One wheel in a micro servo's train passes 79 N mm at stall to the pinion on which it sits. Sizes in mm.

That pinion is steel, with 8 teeth of module 0.3, shifted +0.45 and turned down to 2.70 over the tips along a 1.2 long seat. Its rim is only 0.35 thick round a running bore, so it can't stand a hard press. The driving pinion has the same 8 teeth at their full 3.22 diameter, 5.7 away. The stage's ratio is 3.75:1.

The case is 10.0 wide inside, centred on the wheel's axis. The wheels above and below leave a space of 1.8 between them. The whole servo is limited to 14 g, so weight counts. It runs in grease, and 100,000 are made a year.

The ratio asks for 30 teeth. Shifted by -0.45 to suit the driving pinion, they come to 9.38 mm over the tips and leave 0.3 mm a side in the case.

The tooth force is 79 / 4.5 = 17.6 N. On a 1.2 mm face that makes 49 MPa before the tooth's form factor, or roughly 180 MPa at the root. Aluminium 7075-T6 carries this at a third of brass's weight. The 1.2 mm width leaves 0.3 mm to the wheels on either side.

The hole has the outline of the turned-down pinion teeth, so torque passes by form. It grips their tips by only 0.012 mm, and its core is opened to 2.15 mm to clear the fillets at their roots. The thin rim is barely squeezed. The blank is turned from bar, its hole broached, and the teeth hobbed on that hole to keep them concentric.

CAD program (build123d, mm):

```python
"""Third wheel."""

from math import acos, cos, pi, radians, sin, tan
from typing import NamedTuple
from build123d import *

class Gear(NamedTuple):
    teeth: int
    shift: float
    tip_d: float


MODULE = 0.3
PINION = Gear(8, 0.45, 3.22)
WHEEL = Gear(30, -0.45, 9.38)
THIRD_W = 1.2
PRESSURE_ANGLE = 20
BACKLASH = 0.015
SEAT_D = 2.7
SEAT_CORE_D = 2.15
GRIP = 0.012


def polar(r, angle):
    return r * cos(angle), r * sin(angle)


def gear_outline(gear, tip_d=None):
    """Involute teeth, the first one on +x; tip_d cuts them short."""
    pressure, pitch_r = radians(PRESSURE_ANGLE), MODULE * gear.teeth / 2
    base_r, tip_r = pitch_r * cos(pressure), (tip_d or gear.tip_d) / 2
    root_r = pitch_r + MODULE * (gear.shift - 1.25)
    thickness = MODULE * (pi / 2 + 2 * gear.shift * tan(pressure)) - BACKLASH

    def half_angle(r):
        roll = acos(min(base_r / r, 1))
        return thickness / (2 * pitch_r) + tan(pressure) - pressure - tan(roll) + roll

    foot_r, step = max(base_r, root_r), 2 * pi / gear.teeth
    radii = (foot_r, (foot_r + tip_r) / 2, tip_r)
    with BuildSketch() as outline:
        with BuildLine():
            for k in range(gear.teeth):
                rising = [polar(r, k * step - half_angle(r)) for r in radii]
                falling = [polar(r, k * step + half_angle(r)) for r in radii[::-1]]
                root = [polar(root_r, k * step + a) for a in (half_angle(root_r), step / 2, step - half_angle(root_r))]
                ThreePointArc(*rising)
                ThreePointArc(rising[-1], polar(tip_r, k * step), falling[0])
                ThreePointArc(*falling)
                ThreePointArc(*root)
                if foot_r > root_r:
                    Line(falling[-1], root[0])
                    Line(root[-1], polar(foot_r, (k + 1) * step - half_angle(foot_r)))
        make_face()
    return outline.sketch


def seat_outline():
    """A wheel's hole. It grips the turned-down teeth lightly and clears the fillets at their roots, so the pinion's thin rim keeps its running bore."""
    with BuildSketch() as outline:
        add(gear_outline(PINION, SEAT_D - GRIP))
        Circle(SEAT_CORE_D / 2)
    return outline.sketch


width = THIRD_W

with BuildPart() as part:
    extrude(gear_outline(WHEEL), amount=width)
    extrude(seat_outline(), amount=width, mode=Mode.SUBTRACT)

result = part.part
```
